A wooden box has mitred corners, and end-grain glue alone will not hold them for years. This part reinforces the joint.

- The two walls are 13 mm thick and meet at 90°; the mitre runs from the outside corner to the inside one.
- A 3 mm wide saw cuts a straight slot across the outside corner, level with the table, as deep as this part needs.
- Nothing may show on the inside of the box.
- Outside, the part ends flush with both walls and follows the corner's 2 mm radius.
- There are two per corner, 32 mm apart in height. Lifting the full box by one wall puts up to 70 N on each.
- The box stands in dry rooms and is stained and lacquered after gluing.
- Eight per box at 2,000 boxes makes 16,000 a year.

A flat triangle fills a straight saw cut across a corner and gives each wall two side faces to glue to. To stay hidden, its legs must be shorter than twice the wall, 26 mm. At 23 mm the long edge lies 16.3 mm from the corner, and 2.1 mm of wood covers it inside.

Each wall then holds 264 mm² of glued side face, so 70 N gives 0.3 MPa.

The material is cedar, like the walls, with its grain along the 32.5 mm long edge. The grain therefore crosses the mitre; turned the other way, the key could split along the joint it should hold.

Thickness is 2.95 mm, a push fit in the 3 mm slot. Pieces are sawn about 1 mm oversize from planed strip, glued in, and trimmed flush together with the 2 mm corner round. That spares 16,000 small parts any accurate shaping of their own.

The model, in FreeCAD:

```python
"""Body key."""

import math

import FreeCAD as App
import Part
from FreeCAD import Vector

CORNER_R = 2
KERF = 3  # width of the saw cut that the key fills
KEY_T = KERF - 0.05  # planed to a push fit
BODY_KEY_LEG = 23
leg = BODY_KEY_LEG

reach = leg / math.sqrt(2)
z = -KEY_T / 2
outline = Part.makePolygon(
    [Vector(0, 0, z), Vector(reach, reach, z), Vector(-reach, reach, z), Vector(0, 0, z)]
)
key = Part.Face(outline).extrude(Vector(0, 0, KEY_T))
corner = min(key.Edges, key=lambda e: e.CenterOfMass.y)
key = key.makeFillet(CORNER_R, [corner])

result = key
Part.show(result)
```
